The back of a wheeled shelf cage is a wire panel that stops goods from being pushed through. Nineteen upright wires, mostly 50 mm apart, take the push. Heights are from the flat top of the cage's base.

- Each wire stands on the base and lies against the outer faces of three horizontal rails, 30 mm deep, with tops at 444, 839 and 1,234 mm. It is fixed to them. The two outermost wires also lie against the cage's round legs and are fixed to them at the top.
- Horizontal wires cross it on the outside every 100 mm or so. The lowest is fixed to the base; the highest is centred at 1,512 mm.
- Room for both layers: 12 mm outside the rails.
- A box 400 mm wide may press with 100 N between rails, or with 50 N centred 140 mm above the top rail.
- No projecting or sharp ends. Hot alkaline wash.
- 11,400 a year, so each must be very cheap.

Straight 304 wire, cut to length and resistance welded where it crosses, is the cheapest piece that meets this.

The diameter comes from the lowest bay, the longest, at 414 mm. A 400 mm box bears on eight wires, 12.5 N each. With one end held by the rail and the other free to turn, that is 12.5 × 414 × 3/16 / 6.28 mm³ = 154 MPa in 4 mm wire. In 3 mm wire it would be about 366, well past the yield of about 210.

Above the top rail the wire stands free: 50 / 8 × 140 / 6.28 = 139 MPa. That holds light goods, but the edge stays springy and is not for gripping.

Two layers of 4 mm wire take 8 of the 12 mm available.

The length is 1,514 mm, which ends the wire flush with the top of the highest cross wire. Both ends have a 0.5 mm chamfer, so nothing catches linen or skin.

The part in CadQuery (millimetres):

```python
"""Back upright, along z with its middle at the origin: its foot, on the base's flat top, is at z = -757.
BASE_BOTTOM, BASE_TOP and MESH_TOP are heights from the floor."""

import cadquery as cq

CASTOR_H = 155
SCREW_D = 8
RAIL_H = 30
PAD_T = SCREW_D
BASE_BOTTOM = CASTOR_H + PAD_T
BASE_TOP = BASE_BOTTOM + RAIL_H
WIRE_D = 4
WIRE_CHAMFER = 0.5
MESH_TOP = 1705
BACK_UPRIGHT_L = MESH_TOP + WIRE_D / 2 - BASE_TOP
length = BACK_UPRIGHT_L

result = (
    cq.Workplane("XY")
    .circle(WIRE_D / 2)
    .extrude(length / 2, both=True)
    .faces("<Z or >Z")
    .edges()
    .chamfer(WIRE_CHAMFER)
)
```
